An overhead arm turns in an upright bearing housing, and this part hangs that housing from a fixed ring above.

- Housing: 170 mm outside, growing to 176 mm at a shoulder that faces down. The part surrounds the 170 mm length, is joined to it for good, and must still carry the weight if that joint cracks.
- Ring above: 273 mm outside, 186 mm bore, 15 mm thick, with eight 13.5 mm holes on a 222 mm circle, the first at 22.5°. M12 × 30 screws come down through it.
- The face that meets the ring must be square to the housing's bearing seats.
- Load: about 3 kN hanging and 4 kNm tipping, from any side.
- Indoors, painted. 150 needed yearly.

Tipping decides the screws: the most loaded one sees 4 × 4,000 / (8 × 0.222) = 9.0 kN, plus about 0.4 kN of weight. The flange is 15 mm thick at the screws, which gives M12 a thread of 1.25 diameters and needs no nuts.

It is laser-cut from S355 to 273 mm, the ring's own diameter, with a 170.2 mm hole that slips over the housing for welding. The housing's shoulder rests on the rim of that hole, so the weight doesn't hang on the weld alone.

Welding pulls the plate out of true, so its top face is turned afterwards, square to the bearing seats. The shoulder is in the tool's way near the middle. A land of 184 mm is therefore left standing 1 mm proud, and it sits inside the ring's 186 mm bore. The eight holes are tapped last.

CAD program (OpenSCAD, mm):

```openscad
// Housing flange. The housing's shoulder hangs on the land.

$fn = 360;
eps = 0.01;

WELD_PLAY = 0.2;
DROP_D = 273;
RING_T = 15;
RING_PCD = 222;
RING_LAND = 1;
RING_LAND_D = 184;
SLEW_D = 170;

module circle_of(diameter, count, start = 0) {
    for (k = [0 : count - 1])
        rotate([0, 0, start + 360 * k / count])
            translate([diameter / 2, 0, 0])
                children();
}

// Through holes along z.
module hole(diameter) {
    translate([0, 0, -eps])
        cylinder(d = diameter, h = RING_T + RING_LAND + 2 * eps);
}

difference() {
    union() {
        cylinder(d = DROP_D, h = RING_T);
        cylinder(d = RING_LAND_D, h = RING_T + RING_LAND);
    }
    hole(SLEW_D + WELD_PLAY);
    circle_of(RING_PCD, 8, 22.5) hole(12);
}
```
